The spray tank of a drone empties through a threaded neck in its floor, which must leave no puddle and never leak. The floor is HDPE, 3 mm thick, with a 28 mm hole. Taking its outer face as datum, a strainer sleeve 23.8 mm across stands from there to 17.6 mm below, and its mesh thimble, 21.4 mm across at the root and 20 mm at the top, reaches 22 mm up from there into the tank. A screw cap with an M30 x 2 thread and a flat seal closes the neck and presses on the sleeve's end. A plate against the tank's floor leaves a 44 mm hole around it all. The load is 10 litres of farm chemical and a hand-tight cap. 1,000 a year are needed.

The neck has to become one with the tank, so it is HDPE as well and is hot-plate welded on. A flange 34 mm across and 5 mm thick gives the weld its area and still passes the 44 mm hole.

A spigot 27.8 mm across centres the neck in the tank's hole. It has to end flush inside and hold back no liquid. The weld melts about 0.5 mm off each face, so the neck sinks in by 1 mm, and a spigot 3 mm long, as thick as the floor, would end about 1 mm proud and leave a puddle. So the flange has 1 mm to spare on its weld face, and only 2 mm of spigot stands out, which ends flush once welded.

The bore is 24 mm. At the floor it steps in by 1 mm on the radius, and this ledge stops the strainer's sleeve from rising into the tank. The neck is 18 mm high once welded, 0.4 mm more than the sleeve, so the squeezed seal closes on the neck and still keeps the sleeve up against its ledge.

The blank is moulded plain with 0.6° of draft, then the M30 x 2 thread is cut on a lathe. That saves the slides which a mould needs for an outside thread, too dear at 1,000 a year. A short plain pilot starts the cap straight.

The part in CadQuery (millimetres):

```python
"""Outlet neck."""

import math
import cadquery as cq


def tan(degrees):
    return math.tan(math.radians(degrees))


TANK_WALL = 3
OUTLET_BORE = 24
OUTLET_THREAD = 30
OUTLET_PITCH = 2
OUTLET_H = 18
OUTLET_HOLE = 28
THREAD_DRAFT = 0.6
RUN_OUT = 1.5
NECK_FLANGE = 4
WELD_MELT = 1  # the flange starts this far inside the floor's outer face; half melts off the flange, half off the floor


def half_section(*points):
    """(radius, height) points of a round piece."""
    return cq.Workplane("XZ").polyline(points).close()


def neck_outside(thread, pitch, height):
    """Plain pilot at the free end, then the thread as far as the flange."""
    pilot, shoulder = (thread - pitch) / 2 - 0.2, height + 1 - RUN_OUT * pitch
    return [(pilot, height), (pilot, shoulder), (thread / 2, shoulder), (thread / 2, NECK_FLANGE)]


def neck(bore_d, thread, pitch, height, moulded, spigot):
    """Threaded neck, centred by its spigot and hot-plate welded to the floor's outer face at z = 0; z runs down, out of the tank. The thread is cut, not moulded"""
    r, lean = thread / 2, height * tan(THREAD_DRAFT)
    outside = [(r + 0.2, height), (r + 0.2 + lean, NECK_FLANGE)] if moulded else neck_outside(thread, pitch, height)
    return half_section(
        (bore_d / 2, 0), (bore_d / 2 + lean, height), *outside, (r + 1.9, NECK_FLANGE), (r + 2, -WELD_MELT), *spigot
    ).revolve(360, (0, 0, 0), (0, 1, 0))


moulded = False

r, ledge = OUTLET_HOLE / 2 - 0.1, OUTLET_BORE / 2 - 1

result = neck(OUTLET_BORE, OUTLET_THREAD, OUTLET_PITCH, OUTLET_H, moulded, [(r, -WELD_MELT), (r - 0.1, -TANK_WALL), (ledge + 0.1, -TANK_WALL), (ledge, 0)])
```
